Each of the four rollers under a hand-pushed slitter needs an axle that can shift it by 0.5 mm either way, to take up the tolerances of the track, and is then held fast by an M5 screw with a 10 mm washer in the carriage's face. Measured from that face, the roller's bearing (8 mm bore, 5 mm wide, inner ring 10.6 mm outside) starts at 7 mm, and the plastic tyre around it starts at 5 mm with a 13.5 mm opening and must not creep off the bearing toward the carriage. One roller takes about 80 N x 151 / 88 + 39 N = 176 N, from the push on the handle and the slitter's weight; it is set with a spanner, works in rain and grit, and 8,000 axles are needed a year.

Turning the axle about its own screw moves the roller, so the 5.2 mm bore is drilled 0.5 mm off centre. Half a turn gives the full 1 mm of travel, and tightening the screw holds the setting.

Hexagon bar supplies the spanner flats without milling. Only 5 mm lies between the carriage's face and the tyre, and an ordinary 14 mm open spanner is about 6 mm thick, so setting takes a thin spanner of 4 mm at most. The hexagon is 14 mm across flats and 4.5 mm high: wider than the tyre's 13.5 mm opening and 0.5 mm short of the tyre, so it also stops the tyre from creeping off its bearing. Above it a 9.8 mm collar rises to 7 mm and touches only the bearing's inner ring.

The journal is 7.99 mm in diameter and 4.8 mm long. That diameter is the most it may have over its zinc: 5 to 8 µm a side add 0.010 to 0.016 mm, so it is turned to 7.97 mm before plating and still slides into the bearing. The bearing stands 0.2 mm proud of it, so the washer clamps the inner ring and not the journal's end. Beside the offset bore 0.9 mm of wall remains. Free-cutting steel suits this small turned shape at 8,000 a year, with zinc against rust.

CAD program (build123d, mm):

```python
"""Roller eccentric. Turned on its screw with a spanner, it moves its roller up to the track; it is drawn in the middle of its throw."""

from build123d import *

EDGE_BREAK = 0.2
BEARINGS = {3200: (10, 16, 30, 14), 688: (8, 10.6, 16, 5)}  # bore, inner ring, outside and width, to ISO 15
ROLLER_BEARING = BEARINGS[688][3]
ECCENTRIC_FLATS, ECCENTRIC_HEX = 14, 4.5  # the hexagon also keeps the tyre on its bearing
ECCENTRIC_COLLAR_D, ECCENTRIC_SHOULDER = 9.8, 7
ECCENTRIC_D, ECCENTRIC_LENGTH = BEARINGS[688][0] - 0.01, ECCENTRIC_SHOULDER + ROLLER_BEARING - 0.2
ECCENTRIC_BORE, ECCENTRICITY = 5.2, 0.5
FROM_BASE = (Align.CENTER, Align.CENTER, Align.MIN)

with BuildPart() as eccentric:
    with BuildSketch():
        RegularPolygon(ECCENTRIC_FLATS / 2, 6, major_radius=False)
    extrude(amount=ECCENTRIC_HEX)
    Cylinder(ECCENTRIC_COLLAR_D / 2, ECCENTRIC_SHOULDER, align=FROM_BASE)
    Cylinder(ECCENTRIC_D / 2, ECCENTRIC_LENGTH, align=FROM_BASE)
    chamfer(eccentric.edges().filter_by(GeomType.CIRCLE).sort_by(Axis.Z)[-1], EDGE_BREAK)
    with Locations((-ECCENTRICITY, 0)):
        Hole(ECCENTRIC_BORE / 2)

result = eccentric.part
```
